In a servo motor with a holding brake, the winding's leads run past a spinning brake disc on their way to the rear shield. This part must keep them apart. Sizes in mm from its seat on the shield, measured forward; angles about the shaft.

- Brake: radius 50. Its disc turns at 3,000 rpm between 30 and 36 forward.
- Housing bore: radius 63.5.
- The shield's centring ring, inside radius 57.5, stands 8.4 forward from the seat.
- Leads up to 3.4 thick pass the shield at radius 53.5, between 63° and 99°. The brake's own lead joins them at 72°, from the brake's rim about 10 forward.
- M3 threads in the shield at radius 53.8, at 45° and 120°.
- The winding begins 77 forward.
- Air near the winding can reach 145 °C; the part must insulate.
- 4,000 a year.

Heat and insulation point to a high-temperature plastic, and the curved shape to moulding: PPS with 40 % glass.

The housing bore already forms an outer wall, so the guard is only an open channel: an inner wall and two cheeks from 52° to 113°. The wall starts at radius 51.3, which with its draft leaves 1.6 to the disc. It is 48 long and so ends 12 beyond the disc.

It is pulled from the mould along its length, with 0.6° of draft, so the wall thins from about 2 where it begins to about 1.2 at the tip.

For the first 12 from the seat the wall between the cheeks is left out. The grommet has room there, and the brake's lead can enter. The cheeks are also cut back to radius 57.1, inside the shield's ring. Two feet, 2.5 thick, reach out sideways to the screws.

The part in build123d (millimetres):

```python
"""Lead guard. A channel that the housing's bore closes: it stands between the leads and the brake's armature. z = 0 is its seat on the shield, and forward is -Z: the tip is at z = -48."""

import math
from build123d import *

DRAFT_CORE = 3
CAST_R = 0.6
REAR_BORE = 127
GUARD_FROM, GUARD_ARC, GUARD_R, GUARD_T, GUARD_L, GUARD_OPEN = 52, 61, 51.3, 2.2, 48, 12  # leads the wires past the brake
GUARD_ANGLES, GUARD_SCREW_R, GUARD_FOOT_W, GUARD_FOOT_T = (45, 120), 53.8, 6.4, 2.5
M3_HOLE = 3.4


def polar(radius, angle):
    return radius * math.cos(math.radians(angle)), radius * math.sin(math.radians(angle))


GUARD_SCREWS = [polar(GUARD_SCREW_R, a) for a in GUARD_ANGLES]


def drafted(sketch, wide, narrow, angle, rounded=False):
    """A body that has the sketch's outline at the first height, and draws in toward the second; a negative angle spreads it."""
    plane = Plane.XY.offset(wide)
    with BuildPart() as body:
        with BuildSketch(plane):
            add(sketch)
        extrude(amount=narrow - wide)
        draft(body.faces() - body.faces().filter_by(Plane.XY), plane, math.copysign(1, narrow - wide) * angle)
        if rounded:
            fillet(body.edges().filter_by_position(Axis.Z, narrow - 0.01, narrow + 0.01), CAST_R)
    return body.part


def sector(inside, outside, start, arc):
    """A piece of a ring, as a sketch."""
    with BuildSketch() as piece:
        with BuildLine():
            inner, outer = CenterArc((0, 0), inside, start, arc), CenterArc((0, 0), outside, start, arc)
            Line(inner @ 0, outer @ 0)
            Line(inner @ 1, outer @ 1)
        make_face()
    return piece.sketch


def guard_feet():
    """The two feet in plan, each from its cheek to round its screw."""
    cheek = math.degrees(GUARD_T / GUARD_R)
    with BuildSketch() as feet:
        for start, end in ((GUARD_ANGLES[0], GUARD_FROM + cheek), (GUARD_FROM + GUARD_ARC - cheek, GUARD_ANGLES[1])):
            add(sector(GUARD_SCREW_R - GUARD_FOOT_W / 2, GUARD_SCREW_R + GUARD_FOOT_W / 2, start, end - start))
        with Locations(GUARD_SCREWS):
            Circle(GUARD_FOOT_W / 2)
    return feet.faces()


def guard_reliefs():
    """What is left open at the guard's foot: room for the shield's pilot, and for the grommet and the brake's lead."""
    cheek = math.degrees(GUARD_T / GUARD_R) + 0.5
    rooms = [sector(GUARD_SCREW_R + GUARD_FOOT_W / 2 + 0.1, REAR_BORE / 2 + 3, GUARD_FROM - 3, GUARD_ARC + 6),
             sector(GUARD_R - 3, REAR_BORE / 2, GUARD_FROM + cheek, GUARD_ARC - 2 * cheek)]
    return [drafted(room, 0, -GUARD_OPEN, DRAFT_CORE) for room in rooms]


cheek, rim = math.degrees(GUARD_T / GUARD_R), REAR_BORE / 2 - 0.5
with BuildSketch() as channel:
    add(sector(GUARD_R, rim, GUARD_FROM, GUARD_ARC))
    add(sector(GUARD_R + GUARD_T, rim + 1, GUARD_FROM + cheek, GUARD_ARC - 2 * cheek), mode=Mode.SUBTRACT)
with BuildPart() as guard:
    add(drafted(channel.sketch, 0, -GUARD_L, 0.6))
    add([drafted(foot, 0, -GUARD_FOOT_T, 2) for foot in guard_feet()])
    add(guard_reliefs(), mode=Mode.SUBTRACT)
    with Locations(GUARD_SCREWS):
        Hole(M3_HOLE / 2)

result = guard.part
```
